A technician locks a data plug into its port with two of these, by fingers alone. Distances run forward along the screw's axis from the plug's rear face.

- Bores of 3.4 mm least diameter guide it from 0 to 8.4 and from 28.3 forward. The rear one opens to 3.7 mm at 0.
- The port's face is at 50; its M3 x 0.5 nut starts at 52 and needs 4 mm of thread.
- Undone, the screw must draw back until its tip is behind the port's face, yet stay in the plug. A fixed post at 17 to 19, with a 2.6 mm slot round the axis, is there to stop it.
- Behind the plug there is 3.9 mm of radius before the cable's boot, and 40 mm of length, screw drawn back.
- Loads: 0.5 N m tightening; 50 N across the rear end when drawn back.
- Indoor air. 400,000 a year.

The screw has to be gripped, guided, threaded and held captive, all in one piece. At 400,000 a year it is cold extruded from 23MnB4 wire of the grip's size. The knurl and thread are rolled, the driver slot sawn, and only the neck is turned. It is then hardened to class 10.9 and zinc plated.

The grip is 6 mm across and 14 mm long. At 0.5 N m it takes 0.5 / 0.006 = 83 N of friction at finger and thumb, so tightening by hand must be tested. The shank is 3.2 mm, free in the 3.4 mm bores. The tip reaches 56, which gives 4 mm in the nut.

The neck runs from 16.5 to 26.1, so the screw slides back 7 mm and its tip stops at 49, behind the port's face. 

At 2.4 mm the neck matches the thread's root. Tightening gives 184 MPa of shear and, from a pull of about 830 N, 184 MPa of tension: 368 MPa together, against 540 allowed. Drawn back, the grip ends 21 mm behind the plug, and the side load gives 50 x 21 / 3.22 = 326 MPa in the shank. The neck then starts at 9.5, which is 18.8 mm short of the front bore. If the rear bore holds the screw only at its mouth, the neck takes 50 x 21 x 18.8 / 28.3 / 1.36 = 513 MPa, within the 540 allowed. This sets the grip's length: one of 24.5 mm would make the lever 31.5 mm and bring the neck to 770 MPa, 230 over. The side load must still be tested. A cone and a 0.2 mm radius ease the neck's ends.

The part in CadQuery (millimetres):

```python
"""Thumb screw. Z = 0 is the plug's rear face with the screw home, and forward is -Z."""

import math

import cadquery as cq

PLAY = 0.1
THUMB_L = 56
GRIP_D, GRIP_L, GRIP_CHAMFER, KNURLS, KNURL_DEPTH = 6, 14, 1.2, 24, 0.18  # a longer grip would overload the neck
DRIVE_W, DRIVE_DEPTH = 1, 1.6
THREAD_D, THREAD_PITCH, THREAD_L = 3, 0.5, 10.5
HEAD_BLEND = 0.2
SHANK_D, SHANK_L = 3.2, 44.2
NECK_D = 2.4
NECK_R = 0.2
NECK_CONE = 0.7
FLOAT = 7
KEEPER_X = (17, 19)
BLANK_D = THREAD_D - 0.65 * THREAD_PITCH
NECK_X = (KEEPER_X[0] - 0.5, KEEPER_X[1] + PLAY + FLOAT)

# grip with a straight knurl
knurl = []
for k in range(2 * KNURLS):
    r, a = GRIP_D / 2 - k % 2 * KNURL_DEPTH, math.pi * k / KNURLS
    knurl.append((r * math.cos(a), r * math.sin(a)))
grip = cq.Workplane("XY").polyline(knurl).close().extrude(GRIP_L)

chamfer = (
    cq.Workplane("XZ")
    .polyline([
        (GRIP_D / 2 - GRIP_CHAMFER, GRIP_L),
        (GRIP_D / 2 + 0.1, GRIP_L - GRIP_CHAMFER - 0.1),
        (GRIP_D / 2 + 0.1, GRIP_L),
    ])
    .close()
    .revolve(360, (0, 0), (0, 1))
)

# driver slot
slot = cq.Workplane("XY", origin=(0, 0, GRIP_L)).box(GRIP_D + 1, DRIVE_W, 2 * DRIVE_DEPTH)

shank = (
    cq.Workplane("XZ")
    .moveTo(0, 0)
    .lineTo(0, -THUMB_L)
    .lineTo(THREAD_D / 2 - 0.35, -THUMB_L)
    .lineTo(THREAD_D / 2, 0.35 - THUMB_L)
    .lineTo(THREAD_D / 2, THREAD_L - THUMB_L)
    .lineTo(BLANK_D / 2, THREAD_L - THUMB_L)
    .lineTo(BLANK_D / 2, -SHANK_L - 0.5)
    .lineTo(SHANK_D / 2, -SHANK_L)
    .lineTo(SHANK_D / 2, -NECK_X[1])
    .lineTo(NECK_D / 2 + NECK_R, -NECK_X[1])
    .tangentArcPoint((-NECK_R, NECK_R), relative=True)
    .lineTo(NECK_D / 2, -NECK_X[0])
    .lineTo(SHANK_D / 2, NECK_CONE - NECK_X[0])
    .lineTo(SHANK_D / 2, -HEAD_BLEND)
    .lineTo(SHANK_D / 2 + HEAD_BLEND, 0)
    .close()
    .revolve(360, (0, 0), (0, 1))
)

result = grip.cut(chamfer).cut(slot).union(shank)
```
